A belt clamp sits in the open pocket of a 102 x 140 mm end block, and this cover must press it down so hard that friction holds it. Measured from the block's beam-side face and centre line, six M6 threads lie in the pocket floor at x 20, 51 and 82, y ±36.5, and pull with 50 kN in total; the clamp meets the cover with four posts, 14 x 7 each, at x 35.5 and 66.5, y ±36.35, whose tops stand 0.2 above the block. Between the posts a plate 84 x 64, centred at x 49, rises 5.1 above the post tops, and everything on the clamp can shift 4 mm either way along x. Hands touch the cover during service, and 400 are needed a year.

The cover works as a short beam: screws pull beside the posts and the posts push back. With the clamp shifted 4 mm, an outer screw brings 8.3 kN at 19.5 mm from the nearest post, or 162 N m. Beside the relief, 37.6 mm of width remains at the full 15 mm thickness, so the stress is 162,000/(37.6 x 15²/6) = about 115 MPa. That suits 6061-T6.

It is milled from plate in two set-ups. The relief below is 94 x 64.8 and 6 deep. It clears the plate by 0.9 mm above and by 1 mm at each end of its travel, and the posts still meet solid metal outside it.

The outline follows the block, 102 x 140. The cover stands on the posts and not on the block, so all the screw force reaches the clamp. Counterbores 6.2 deep sink the M6 heads. Chamfers and tumbling break the edges that hands meet.

The part in FreeCAD (millimetres):

```python
"""End cover."""

import FreeCAD as App
import Part
from FreeCAD import Vector

EDGE_BREAK = 0.3
TOL = 0.01


def row(pitch, count):
    return [pitch * (k - (count - 1) / 2) for k in range(count)]


WIDTH = 140
BELT_PITCH = 10
END_L = 102
COVER_H = 15
COVER_CHAMFER = 3
COVER_PITCH, COVER_ROW = 31, 36.5
CLAMP_TEETH, TAKE_UP = 9, 8
SLIDER_L = CLAMP_TEETH * BELT_PITCH
PLATE_L = 84
PLATE_W = 64
POCKET_L = SLIDER_L + TAKE_UP
POCKET_X = POCKET_L / 2
RELIEF_L, RELIEF_W, RELIEF_R, RELIEF_DEPTH = PLATE_L + TAKE_UP + 2, PLATE_W + 0.8, 4.5, 6  # clears the plate all along its way
COVER_SCREWS = [(END_L / 2 + x, y) for y in (-COVER_ROW, COVER_ROW) for x in row(COVER_PITCH, 3)]
SCREW_D = 6.6
SCREW_SINK, SCREW_SUNK = 11, 6.2  # counterbore: diameter, depth

cover = Part.makeBox(END_L, WIDTH, COVER_H, Vector(0, -WIDTH / 2, 0))
top_sides = [e for e in cover.Edges if e.BoundBox.ZMin > COVER_H - TOL and e.BoundBox.YLength < TOL]
cover = cover.makeChamfer(COVER_CHAMFER, top_sides)

lower = [e for e in cover.Edges if e.BoundBox.ZMax < TOL]
upper = [e for e in cover.Edges if e.BoundBox.ZMin > COVER_H - TOL and e.BoundBox.XLength < TOL]
cover = cover.makeChamfer(EDGE_BREAK, lower + upper)  # tumbling breaks the others

relief = Part.makeBox(RELIEF_L, RELIEF_W, RELIEF_DEPTH, Vector(POCKET_X - RELIEF_L / 2, -RELIEF_W / 2, 0))
relief = relief.makeFillet(RELIEF_R, [e for e in relief.Edges if e.BoundBox.ZLength > TOL])
cover = cover.cut(relief)

for x, y in COVER_SCREWS:
    cover = cover.cut(Part.makeCylinder(SCREW_D / 2, COVER_H, Vector(x, y, 0)))
    cover = cover.cut(Part.makeCylinder(SCREW_SINK / 2, SCREW_SUNK, Vector(x, y, COVER_H - SCREW_SUNK)))

result = cover
Part.show(result)
```
